This is the lower body shell of an outdoor cargo drone. It keeps rain off the batteries and wiring and carries vents and small panels, but no flight load. Sixty a year.

Datum: the middle of the rim plane, with depths downward.

- The rim meets an eight-sided waist: 800 mm nose to tail, 1,040 mm across, and 720 mm between the diagonal faces, which look 36° off nose and tail.
- A plate 656 mm wide lies inside, its underside 115 mm down.
- Four posts end 154.7 mm down, at ±110 mm across and ±80 mm along. M6 bolts pass into them from below.
- Eight clips, 16 mm wide, hold the shell. Each is bonded inside it, 341–352 mm out along a 36° direction and 120 or 240 mm toward the side, and screwed to the frame from above. A foam strip seals the rim.
- On the centre line, cables to the cargo release pass down through the floor 58 mm toward the tail, and a range finder with an M12 thread sits in it at 220 mm.
- Four pairs of upright 12.7 mm leg plates pass out along the 36° directions, 197 mm toward the sides: one of each pair at 192–255 mm out, the other from 288 mm outward.
- A battery drawer, 187 mm wide and 15–112 mm down, leaves through the tail.
- Strong sun, rain, and water that must drain. Protection is IP43, so no wire of 1 mm may enter.

A shell over a metre wide, at sixty a year, suits vacuum forming: one tool and a cheap sheet. ASA stands up to sunlight. A 2 mm sheet draws down to about 1.7 mm.

The sides slope at least 32° from upright, so the shell leaves its tool easily, and the creases are rounded to 10 mm. The floor is 156.4 mm below the rim. Its inner face is therefore level with the ends of the four posts.

After trimming, a router cuts everything upright from one side: windows for vents, switches and a camera, the tail opening, and eight leg slots. The slots are 14.1 mm wide, which leaves 0.7 mm on each side of a leg plate for sealant. The post holes are 12.5 mm, so a 12 mm washer can sit in each and keep the plastic out of the bolts' grip. Two 4 mm holes drain the floor. The water-repellent mesh planned over them would hold a shallow puddle back, and bare holes would let a 1 mm wire in. They need plain steel mesh with 0.8 mm openings, which water wets and runs through. The model still lacks this mesh. The 12.5 mm cable hole is open round its cables as drawn, and must be sealed there.

The two side vent windows are 62 × 94 mm, and each ends 2 mm down the slope from the glue face of the clip above it. At 108 mm high, from the same lower edge, it would run 12 mm up behind the clip and take away over half of that face. The lower top costs each window 13% of its opening.

The part in FreeCAD (millimetres):

```python
"""Tub. +z is up and the nose points toward -y; the middle of the rim plane lies at z = 804.4."""

import math
import FreeCAD as App
import Part
from FreeCAD import Vector

SLAB = 12.7


def polar(r, angle):
    return r * math.cos(math.radians(angle)), r * math.sin(math.radians(angle))


def corners(x, y):
    return [(x, -y), (x, y), (-x, y), (-x, -y)]


def plan(bearing, out, across=0):
    """A point in plan. Bearings count from the nose toward +x."""
    (ux, uy), (vx, vy) = polar(out, bearing - 90), polar(across, bearing)
    return ux + vx, uy + vy


HANGERS = corners(110, 80)
DIAGONAL = 36
BAND = (400, 360, 520)
BAND_Z = 805
SEAM = 0.6
ROOF_Z = 992
TUB = [(*BAND, BAND_Z - SEAM), (288, 275, 345, 672), (235, 215, 270, 648)]
SHELL_R = 10
TUB_T = 1.7
PANELS = {
    "intake": (DIAGONAL, 55, 66, (196, 92, 6)),
    "rear intake": (180 + DIAGONAL, 55, 66, (196, 92, 6)),
    "side vent": (-DIAGONAL, -143, 72, (62, 94, 6)),  # both side vents end below a clip's glue face
    "rear side vent": (180 - DIAGONAL, -143, 72, (62, 94, 6)),
    "switch panel": (-DIAGONAL, 42, 101, (100, 66, 6)),
    "chin bay": (0, 0, 68, (80, 96, 4)),
}
DOOR = [(106, 276), (106, 322), (87, 372), (63, 391)]  # half of the battery opening in plan
RANGE_FINDER, DRAINS = (0, 220), [(-220, 0), (220, 0)]  # in the tub's floor
LEG_ACROSS = 197
LEGS = [(DIAGONAL, 1), (180 - DIAGONAL, -1), (180 + DIAGONAL, 1), (-DIAGONAL, -1)]
ROOT_OUT = 365
LOCATORS = (-58, 58)


def outline(points, radius):
    """An upright cutter from its corners in plan, rounded to the radius."""
    wire = Part.makePolygon([Vector(x, y, 0) for x, y in [*points, points[0]]])
    prism = Part.Face(wire).extrude(Vector(0, 0, 2 * ROOF_Z))
    return prism.makeFillet(radius, [e for e in prism.Edges if e.BoundBox.ZLength > 1])


def both_sides(points):
    return [*points, *((-x, y) for x, y in points[::-1])]


def trim(shape, point, normal):
    """The shape without what lies beyond the plane, on the side of its normal."""
    block = Part.makeBox(4000, 4000, 2000, Vector(-2000, -2000, 0))
    place = App.Placement(point, App.Rotation(Vector(0, 0, 1), normal))
    return shape.cut(block.transformed(place.toMatrix())).Solids[0]


def hull(rings, inset=0, past=0):
    """The faceted skin through the rings, moved in by inset, with round creases; past runs it on beyond the rim."""
    floor = rings[-1][3] + SHELL_R
    core = Part.makeBox(1400, 1400, rings[0][3] + 30 - floor, Vector(-700, -700, floor))
    for a, b in zip(rings, rings[1:]):
        for bearing, k in [(0, 0), (180, 0), (90, 2), (-90, 2), *((leg, 1) for leg, _ in LEGS)]:
            normal = Vector(*plan(bearing, a[3] - b[3]), b[k] - a[k])
            normal.normalize()
            core = trim(core, Vector(*plan(bearing, a[k]), a[3]) - normal * SHELL_R, normal)
    skin = core.makeOffsetShape(SHELL_R - inset, 1e-4, inter=True, join=0)
    return trim(skin, Vector(0, 0, rings[0][3] + past), Vector(0, 0, 1))


def windows_of(rings):
    """The panels' windows in plan: the router cuts them upright."""
    high, low = rings[:2]
    windows = []
    for bearing, across, up, (w, h, r) in PANELS.values():
        k = 1 if bearing else 0
        run = (high[k] - low[k]) / math.hypot(high[k] - low[k], high[3] - low[3])
        out = low[k] + run * up
        windows.append(outline([plan(bearing, out + y, across + x) for x, y in corners(w / 2, h / 2 * run)], r))
    return windows


BELLY_HOLES = [*((x, y, 12.5) for x, y in (*HANGERS, (0, LOCATORS[1]), RANGE_FINDER)), *((x, y, 4) for x, y in DRAINS)]


def tub_cuts():
    slots = [(ROOT_OUT - 82, ROOT_OUT + 12), (ROOT_OUT - 176, ROOT_OUT - 107)]  # for the outer and the inner leg plate of each pair
    half = SLAB / 2 + 0.7
    return [*windows_of(TUB), outline(both_sides(DOOR), 5),
            *(outline([plan(b, out, hand * LEG_ACROSS + t) for out, t in ((near, -half), (far, -half), (far, half), (near, half))], 3.3) for b, hand in LEGS for near, far in slots)]


cuts = tub_cuts()
holes = [Part.makeCylinder(d / 2, 2 * ROOF_Z, Vector(x, y, 0)) for x, y, d in BELLY_HOLES]

skin = hull(TUB).cut(hull(TUB, TUB_T, 1))
for cutter in cuts + holes:
    skin = skin.cut(cutter)

result = skin.removeSplitter()
Part.show(result)
```
